Axle of a robot vacuum's driven wheel, 200,000 a year. It joins the last gear to the wheel, which hangs outside the gearbox. Along the axle, z = 0 is 0.3 mm inside the hub's clamped end face:
- hub with a square bore of 4.36 mm, up to z 6.5
- steel plate with a 4.56 mm square hole, z 6.5 to 8.5, needs a shoulder to be clamped against
- M3 x 8 screw with washer clamps the hub from the end; its tip reaches z 7.2
- two bushes, 6 mm bore, z 10.5 to 14.4 and 29.5 to 33.4; the second is closed behind
- C-ring, 4.75 mm bore, 0.6 thick, with its lower face at z 14.7
- gear hub above the ring to z 29.35, bore 5.94, to be driven without slip

Loads: 16 N at z 4.1, and 1.3 N·m at stall.

Torque decides the section. The weakest place is the square with the M3 hole in it. Counting only a 4.4 mm round with a 3 mm hole, 1.3 N·m gives 99 MPa in shear. That suits C45 and rules out plastic or soft alloys.

The bar is ground to 5.96 mm, which leaves 0.04 mm of play in the bushes. At 33 mm it ends just short of the closed bush seat. The wheel's end is milled to a 4.4 mm square, 8.5 mm long, so what remains of the round forms the shoulders for the plate. A 1 mm chamfer leads the hub on.

The M3 thread is 8.3 mm deep, beyond the screw's tip, and the drill runs to 10 mm. A groove of 4.8 x 0.7 mm takes the C-ring. Above it a straight knurl of 0.5 mm pitch is rolled for the gear, from z 17 to 27. A plain bar would have only 0.02 mm of press in the acetal gear: some 4 MPa over the 6 mm where its bore is parallel, which at a friction of 0.2 holds about 0.3 N·m of the 1.3 at stall. The knurl's 37 ridges rise to 6.2 mm and cut their own splines in the gear, 0.11 mm deep on average, as its bore widens toward the ring. Stall puts 430 N on 37 x 10 x 0.11 = 41 mm² of flanks, about 10 MPa, which acetal bears well.

A knurl raises the bar, and the second bush has only 0.04 mm of play. So the ridges end 2.5 mm short of that bush, and the bar is plain from there on.

The part in CadQuery (millimetres):

```python
"""Wheel shaft."""

from math import radians, tan
import cadquery as cq

SHAFT_D = 5.96
SHAFT_LENGTH = 33
SHAFT_CHAMFER = 0.4
SHAFT_LEAD = 1
SQUARE = 4.4
SQUARE_LENGTH = 8.5
GROOVE_D, GROOVE_WIDTH, GROOVE_AT = 4.8, 0.7, 14.7
KNURL_FROM, KNURL_TO = 17, 27  # straight, pitch 0.5; stays clear of the second bush
KNURL_D, KNURL_DEPTH, KNURL_RIDGES = 6.2, 0.25, 37  # rolling raises the bar to this diameter
THREAD_D = 3
THREAD_DEPTH = 8.3
TAP_DRILL = 2.5
TAP_DRILL_DEPTH = 10


def make_wheel_shaft():
    shaft = (
        cq.Workplane("XY")
        .circle(SHAFT_D / 2)
        .extrude(SHAFT_LENGTH)
        .faces(">Z")
        .edges()
        .chamfer(SHAFT_CHAMFER)
        .faces("<Z")
        .edges()
        .chamfer(SHAFT_LEAD)
    )
    groove = (
        cq.Workplane("XY")
        .workplane(offset=GROOVE_AT)
        .circle(SHAFT_D)
        .circle(GROOVE_D / 2)
        .extrude(GROOVE_WIDTH)
    )
    # knurl that drives the gear
    knurl = cq.Workplane("XY").workplane(offset=KNURL_FROM).circle(KNURL_D / 2).extrude(KNURL_TO - KNURL_FROM)
    knurl_grooves = (
        cq.Workplane("XY")
        .workplane(offset=KNURL_FROM)
        .polarArray(KNURL_D / 2, 0, 360, KNURL_RIDGES)  # squares on edge cut its 90 degree grooves
        .polygon(4, 2 * KNURL_DEPTH)
        .extrude(KNURL_TO - KNURL_FROM)
    )
    around_square = (
        cq.Workplane("XY")
        .rect(2 * SHAFT_D, 2 * SHAFT_D)
        .rect(SQUARE, SQUARE)
        .extrude(SQUARE_LENGTH)
    )
    tapped_hole = (
        cq.Workplane("XZ")
        .polyline([
            (0, 0),
            (THREAD_D / 2, 0),  # M3
            (THREAD_D / 2, THREAD_DEPTH),
            (TAP_DRILL / 2, THREAD_DEPTH),
            (TAP_DRILL / 2, TAP_DRILL_DEPTH),
            (0, TAP_DRILL_DEPTH + TAP_DRILL / 2 / tan(radians(59))),
        ])
        .close()
        .revolve(360, (0, 0, 0), (0, 1, 0))
    )
    return shaft.cut(groove).union(knurl).cut(knurl_grooves).cut(around_square).cut(tapped_hole)


result = make_wheel_shaft()
```
